Design an insulating strip for the front of a reactor coil. Inside the coil it lies between a live copper bar and an air duct; above and below the coil it screens earthed fittings from live bars.

- The coil is 106 mm high. Measure from its upper and lower ends; both are alike.
- Inside the coil, the bar is 25 mm wide and the winding leaves 32 mm of width.
- Earthed lugs, 24 mm wide, begin 6.5 mm beyond each end, 0.5 mm behind the strip. Bolt heads follow, centred 32 mm beyond the end.
- A steel flange crosses 52 mm beyond each end; don't touch it.
- Fitters must get a socket onto the bolts with the strip in place.
- The coil is baked in varnish and runs at up to 155 °C.
- Quantity: 6,000 a year.

The strip must insulate, stand 155 °C and bend aside for a socket, which points to aramid paper. At 0.5 mm it stands up by itself beyond the coil and still flexes by hand. A steel-rule die cuts the outline in one stroke.

It has two widths. Inside the coil it is 30 mm, which covers the 25 mm bar with 2.5 mm over at each edge and fits the 32 mm available. Outside it widens to 44 mm, 10 mm past the lug at each side, so an open path from a live bar has to go round that edge or round the neck.

Each free end reaches about 50 mm beyond the coil. That covers lug and bolt head and stops more than 1 mm short of the flange. The ends curl gently forward, away from the bolt heads. Both ends are alike, so the strip can't be fitted upside down, and the winding traps its neck without any fastener.

The part in build123d (millimetres):

```python
"""Barrier. The origin is at mid-height of the coil, whose ends lie at z = -53 and 53; the rear face is on y = 0, and forward is -y."""

from build123d import *

COIL_H = 106
BARRIER_W, BARRIER_T = 44, 0.5
BARRIER_NECK = 30  # inside the coil
CURL_R, CURL_ANGLE = 195, 15  # the same curl at both loose ends

with BuildPart() as barrier:
    with BuildSketch(Plane.XY.offset(COIL_H / 2)):
        Rectangle(BARRIER_W, BARRIER_T, align=(Align.CENTER, Align.MAX))
    revolve(axis=Axis((0, -BARRIER_T - CURL_R, COIL_H / 2), (1, 0, 0)), revolution_arc=CURL_ANGLE)
    with BuildSketch():
        Rectangle(BARRIER_NECK, BARRIER_T, align=(Align.CENTER, Align.MAX))
    extrude(amount=COIL_H / 2)
    mirror(about=Plane.XY)

result = barrier.part
```
